Recessed control panel of a laboratory furnace, 400 a year. In mm from the display's centre on the panel's face: x right, y up.

- Console: the panel sits behind an upright sheet with an opening 368 x 127, and is welded to it. The sheet's back is 17 in front of the centre; the opening reaches 71 below it and 56 above
- Display: view 78 x 26, module 12 behind, held at x ±46.5, y ±27.5
- Circuit board 7 behind, held at seven points
- Keys: four of 11 at x ±11 and ±33, y -27; two of 14 at x 60, y 11 and -13
- Lamps of 3: x -58, y 10 and -6; alarm lens 28 x 8 at (107, -50)
- Mains rocker: cut-out 13 x 19.2 at (-114, -12), 5 proud
- A film of 314 x 67 is glued over keys and display
- Read from above; nothing may stand out of the console
- Needs an earth point

Everything the user reads or presses sits on one flat face, so that one film can seal keys, status lamps and display. The panel is laser-cut from 1.5 mm DC01, bent into a shallow tray, welded at the corners and to the back of the console's sheet, and then powder coated together with the console.

The face leans back 5°, towards eyes above it. Four walls run forward from it and are cut off in the plane of the console's sheet. They are about 11 mm deep at the bottom and 22 mm at the top, so the rocker, 5 mm proud, stays well inside. Their inner faces line up with the 368 mm wide opening.

Key holes are 11.6 and 14.6 mm, which gives each key 0.6 mm of play. The lamps shine through 3.4 mm holes, the alarm light through a 22 x 3 mm slot that its lens covers.

Board and display hang on standoffs pressed into eleven 4.2 mm holes. They end flush with the face, so no screw head lifts the film. A 4 mm hole at the left takes the earth stud. Its thread and the steel round it at the back are masked from the powder, so that the earth lug sits on bare metal.

The part in CadQuery (millimetres):

```python
"""Panel."""

import cadquery as cq

BOTH = (-1, 1)

T, R = 1.5, 1.5  # thickness, inner bend radius
BEND, SEAM = T + R, 0.2
M4 = 4
STANDOFF = 4.2
PROUD = 55
BAY_X, BAY_Z = 184, (33, 160)
PANEL = cq.Location((0, -36.5, 104), (1, 0, 0), 90 - 5)  # middle of the display; it leans back 5 degrees
VIEW = (78, 26)
SMALL_KEY = 11
LARGE_KEY = 14
KEY_PLAY = 0.6
SMALL_KEYS, LARGE_KEYS = [(22 * (i - 1.5), -27) for i in range(4)], [(60, 11), (60, -13)]
LAMPS = [(-58, 10), (-58, -6)]
LENS_AT = (107, -50)
LENS_SLOT = (22, 3)  # behind the lens
ROCKER_AT = (-114, -12)
ROCKER_CUT = (13, 19.2)
BOARD_POSTS = [(-66, 20), (-66, -38), (-22, -38), (22, -38), (74, -1), (125, 20), (125, -38)]
LCD_POSTS = [(s * 46.5, t * 27.5) for s in BOTH for t in BOTH]
SKIN_Y = -PROUD + T
PANEL_EARTH = (-145, -12)
FLANGE = 30  # height over the panel's rear face, before trimming to the console's sheet


def trough(plane, middle, across, length):
    """A sheet with a flange bent up along both sides; `across` is measured outside."""
    h, top = across / 2, FLANGE - T
    return (
        cq.Workplane(plane, origin=(0, middle, 0))
        .moveTo(-h, top)
        .lineTo(-h, R)
        .tangentArcPoint((BEND, -BEND))
        .lineTo(h - BEND, -T)
        .tangentArcPoint((BEND, BEND))
        .lineTo(h, top)
        .lineTo(h - T, top)
        .lineTo(h - T, R)
        .tangentArcPoint((-R, -R))
        .lineTo(-h + BEND, 0)
        .tangentArcPoint((-R, R))
        .lineTo(-h + T, top)
        .close()
        .extrude(length / 2, both=True)
    )


low, high = [(PANEL.inverse * cq.Location((0, SKIN_Y, z))).toTuple()[0][1] for z in BAY_Z]
middle = (low + high) / 2
width, depth = 2 * (BAY_X + T), high - low + 2 * T

# the flanges reach past their bends: the side ones cover the ends of the bottom and top ones
long_walls = (
    cq.Workplane("XY", origin=(0, middle, R))
    .pushPoints([(0, s * (depth - T) / 2) for s in BOTH])
    .rect(2 * (BAY_X - SEAM), T)
    .extrude(FLANGE - BEND)
)
side_walls = (
    cq.Workplane("XY", origin=(0, middle, R))
    .pushPoints([(s * (width - T) / 2, 0) for s in BOTH])
    .rect(T, depth)
    .extrude(FLANGE - BEND)
)

# everything in front of the back of the console's sheet, which lies at SKIN_Y
beyond_skin = (
    cq.Workplane("XY")
    .box(500, 100, 500)
    .translate((0, SKIN_Y - 50, 104))
    .val()
    .moved(PANEL.inverse)
)

panel = (
    trough("YZ", middle, depth, width - 2 * BEND)
    .union(trough("XZ", middle, width, depth - 2 * BEND))
    .union(long_walls)
    .union(side_walls)
    .cut(beyond_skin)
)

# windows for the display, the rocker switch and the lens
panel = (
    panel.copyWorkplane(cq.Workplane("XY"))
    .rect(*VIEW)
    .cutBlind(-T)
    .pushPoints([ROCKER_AT])
    .rect(*ROCKER_CUT)
    .cutBlind(-T)
    .pushPoints([LENS_AT])
    .slot2D(*LENS_SLOT)
    .cutBlind(-T)
)

for places, d in (
    (SMALL_KEYS, SMALL_KEY + KEY_PLAY),
    (LARGE_KEYS, LARGE_KEY + KEY_PLAY),
    (LAMPS, 3.4),
    (BOARD_POSTS + LCD_POSTS, STANDOFF),
    ([PANEL_EARTH], M4),
):
    panel = panel.pushPoints(places).circle(d / 2).cutBlind(-T)

result = panel
```
